Each side of our laser cell's portal stands on one foot, and I need that foot designed. Two columns of 200 mm square steel tube come down on it, 1,210 mm apart. Each has four welded gussets, 12 mm thick, that run 140 mm out from the middle of its faces. The foot lies on a thin bed of grout over plain concrete. Site crews carry M16 wedge anchors and drill through the part once it lies in place.

It carries half of a 2.2 t cell, so 10.8 kN. An arm under the bridge can kick sideways with about 1 kN at 2.4 m height, shared by two feet. The cell must neither tip nor walk. We build 120 a year.

The foot has to spread two columns and resist 1.2 kN m of tipping, half of 1 kN × 2.4 m. A flat plate does that, cut from S235 so that it welds to the columns without preparation.

It is 600 mm wide. The weight alone then holds 10.8 kN × 0.3 m = 3.2 kN m, so the anchors mainly stop it walking. At 1,800 mm long it passes both columns and leaves room for anchors beyond them. The 25 mm thickness puts 212 kg at floor level.

Seven 22 mm holes take the M16 anchors, with 3 mm all round for a drill that wanders in concrete. Five lie along one long edge and two at the far corners of the other. All sit 255 mm off the centreline, outside the gussets, which end at 240 mm. The corners are rounded by 4 mm.

CAD program (build123d, mm):

```python
"""Foot plate."""

from math import acos, atan2, cos, degrees, dist, pi, radians, sin, tan
from build123d import *

def polar(r, angle, about=(0, 0)):
    return (about[0] + r * cos(radians(angle)), about[1] + r * sin(radians(angle)))


def both(size):
    return (-size, size)


FOOT = (600, 1800, 25)
ANCHORS = [(255, y) for y in (-830, -430, 0, 430, 830)] + [(-255, y) for y in both(830)]
ACROSS = {"X": (0, 1, 2), "Y": (1, 0, 2), "Z": (2, 0, 1)}


def spot(side, level, point=(0, 0)):
    place = dict(zip(ACROSS[side[-1]], (level, *point)))
    return Vector(place[0], place[1], place[2])


def sign(side):
    return -1 if side[0] == "-" else 1


def on(side, level, point=(0, 0), turn=0):
    """The place whose z points to that side."""
    return Plane(spot(side, level, point), spot(side, 0, (1, 0)), spot(side, sign(side))).location * Rot(0, 0, turn)


def corners(*points):
    """The outline of a polygon (u, v, corner radius)."""
    circles = []
    for a, b, c in zip(points[-1:] + points[:-1], points, points[1:] + points[:1]):
        before, after = atan2(b[1] - a[1], b[0] - a[0]), atan2(c[1] - b[1], c[0] - b[0])
        bend = (after - before + pi) % (2 * pi) - pi
        r = b[2] if bend > 0 else -b[2]
        circles.append((*polar(r / cos(bend / 2), degrees(before + bend / 2) + 90, b), r))
    return circles


def oblong(u0, u1, v0, v1, r):
    return corners((u0, v0, r), (u1, v0, r), (u1, v1, r), (u0, v1, r))


def outline(circles, side="Z", level=0):
    if len(circles) == 1:
        return Wire.make_circle(circles[0][2], Plane(on(side[-1], level, circles[0][:2])))
    normals = [degrees(atan2(b[1] - a[1], b[0] - a[0]) - acos((a[2] - b[2]) / dist(a[:2], b[:2]))) for a, b in zip(circles, circles[1:] + circles[:1])]
    edges = []
    for k, (a, b) in enumerate(zip(circles, circles[1:] + circles[:1])):
        sweep = (normals[k] - normals[k - 1]) % (360 if a[2] > 0 else -360)
        arc = [spot(side, level, polar(a[2], normals[k - 1] + sweep * f, a)) for f in (0, 0.5, 1)]
        if a[2]:
            edges.append(Edge.make_three_point_arc(*arc))
        edges.append(Edge.make_line(arc[2], spot(side, level, polar(b[2], normals[k], b))))
    return Wire(edges)


def sketch(circles, side="Z", level=0):
    return Face(outline(circles, side, level))


def prism(side, circles, start, end):
    return Solid.extrude(sketch(circles, side, start), spot(side, end - start))


def section(points):
    return Face(Wire.make_polygon([(r, 0, z) for r, z in points]))


def spun(points, at=Location()):
    """A body of revolution from (r, z), or from (r, z, corner radius)."""
    face = sketch(corners(*points), "Y") if len(points[0]) == 3 else section(points)
    return Solid.revolve(face, 360, Axis.Z).moved(at)


def lead_in(cut):
    return 1 if cut.d > 60 else 0.5


def pilot(cut):
    """Diameter and depth of the drill that makes a hole, or goes before its tap or reamer."""
    return {"drill": (cut.d, cut.depth), "ream": (cut.d - 0.2, cut.depth + 1), "tap": (round(cut.d - cut.more + 0.01, 1), cut.depth + 3 * cut.more)}[cut.kind]


def drill_point(d):
    return d / 2 / tan(radians(70))


def removed(cut):
    """The bodies that a feature takes away."""
    out = sign(cut.side)
    if cut.kind == "face":
        return [prism(cut.side, cut.at, cut.level, cut.level + out * cut.depth)]
    if cut.kind == "pocket":
        return [prism(cut.side, cut.at, cut.level, cut.level - out * cut.depth)]
    r = cut.d / 2
    if cut.kind in ("bore", "seat"):
        mouth = [(r, -lead_in(cut)), (r + lead_in(cut), 0)] if cut.kind == "seat" else [(r, 0)]
        points = [(0, -cut.depth), (r, -cut.depth), *mouth]
    else:
        d, deep = pilot(cut)
        points = [(0, -deep - drill_point(d)), (d / 2, -deep)] + ([] if cut.kind == "drill" else [(d / 2, -cut.depth), (r, -cut.depth)]) + [(r, 0)]
    tool = spun(points + [(0, 0)])
    return [tool.moved(on(cut.side, cut.level, point)) for point in cut.at]


def machine(cuts):
    """Takes the features off the piece that is being built."""
    for faces in (True, False):
        if bodies := [body for cut in cuts if (cut.kind == "face") == faces for body in removed(cut)]:
            add(bodies, mode=Mode.SUBTRACT, clean=False)


def centred(length, width, r):
    return oblong(-length / 2, length / 2, -width / 2, width / 2, r)


circles = centred(*FOOT[:2], 4)
thickness = FOOT[2]
holes = [(22, ANCHORS)]
cuts = ()

with BuildPart() as flat:
    with BuildSketch() as blank:
        add(sketch(circles))
        for d, points in holes:
            with Locations(*points):
                Circle(d / 2, mode=Mode.SUBTRACT)
    extrude(blank.sketch, thickness, dir=(0, 0, 1))
    machine(cuts)

result = flat.part
```
